Jacks level a cutting machine's rail on its floor beam, and this is the part that moves up and down. Heights count from the beam's top. A fixed boss with a 16.2 mm bore ends at 26 mm, and an M16 nut 8 mm high stands on it and sets the height. An M10 bolt through the boss's side, at 17 mm, must lock the stud. On top, at 56 mm, sits a head plate held by one M8 screw that reaches 12 mm down. The rail must move 6 mm up and 4 mm down while fitted, so the stud itself may not turn. It bears 1,200 N down and 200 N along the rail, acting at 108 mm. We use 1,400 a year.

A stud that only slides lets the rail stay bolted on while the nut does the levelling. It is turned from 24 mm hexagon bar in free-cutting steel, so the top keeps its flats for a spanner.

The hexagon is 18 mm high and starts at 38 mm, 4 mm above the nut: that gap is the downward travel. A relief groove, 13 mm in diameter and 4 mm wide, lets the nut run right up to it. Below, the M16 thread ends 4 mm above the beam, so the stud can drop as far.

A milled flat, 1.5 mm deep and 22 mm long, faces the side bolt at both ends of travel and keeps the bolt off the thread.

The groove is the thinnest section: 200 N × 74 mm = 14.8 N m, on 13 mm diameter, gives 69 MPa, and the weight adds 9 MPa. The top is tapped M8, 14 mm deep.

The part in CadQuery (millimetres):

```python
"""Jack stud. z = 0 is the underside of its hexagon, 38 mm above the beam's top before any levelling."""

import math

import cadquery as cq

PITCH = {3: 0.5, 4: 0.7, 5: 0.8, 6: 1, 8: 1.25, 10: 1.5, 12: 1.75, 16: 2}
CORE = {3: 2.5, 4: 3.3, 5: 4.2, 6: 5, 8: 6.8, 10: 8.5, 12: 10.2, 16: 14}
HEXAGON = {4: 7, 6: 10, 8: 13, 10: 16, 12: 18, 16: 24, 20: 30}
JACK_HEX_L, JACK_THREAD_L = 18, 34  # the stud slides in its boss without turning: its nut sets the fitted rail 4 down and 6 up
JACK_RELIEF = (13, 4)  # diameter and width, behind its thread: the nut runs right up to the hexagon
JACK_FLAT_X = 6.5
JACK_FLAT_L = 22

flat = (
    cq.Workplane("XY")
    .box(8 - JACK_FLAT_X, 16, JACK_FLAT_L, centered=(False, True, False))
    .translate((JACK_FLAT_X, 0, -JACK_THREAD_L))
)

result = (
    cq.Workplane("XY")
    .workplane(offset=-JACK_THREAD_L)
    .circle(16 / 2)
    .extrude(JACK_THREAD_L - JACK_RELIEF[1])
    .faces("<Z")
    .edges()
    .chamfer(1.5)
    .cut(flat)
    .faces(">Z")
    .workplane()
    .circle(JACK_RELIEF[0] / 2)
    .extrude(JACK_RELIEF[1])
    .faces(">Z")
    .workplane()
    .polygon(6, HEXAGON[16] / math.cos(math.radians(30)))
    .extrude(JACK_HEX_L)
    # A thread 14 deep, in a hole that goes three pitches further.
    .faces(">Z")
    .workplane()
    .cboreHole(CORE[8], 8, 14, 14 + 3 * PITCH[8])
)
```
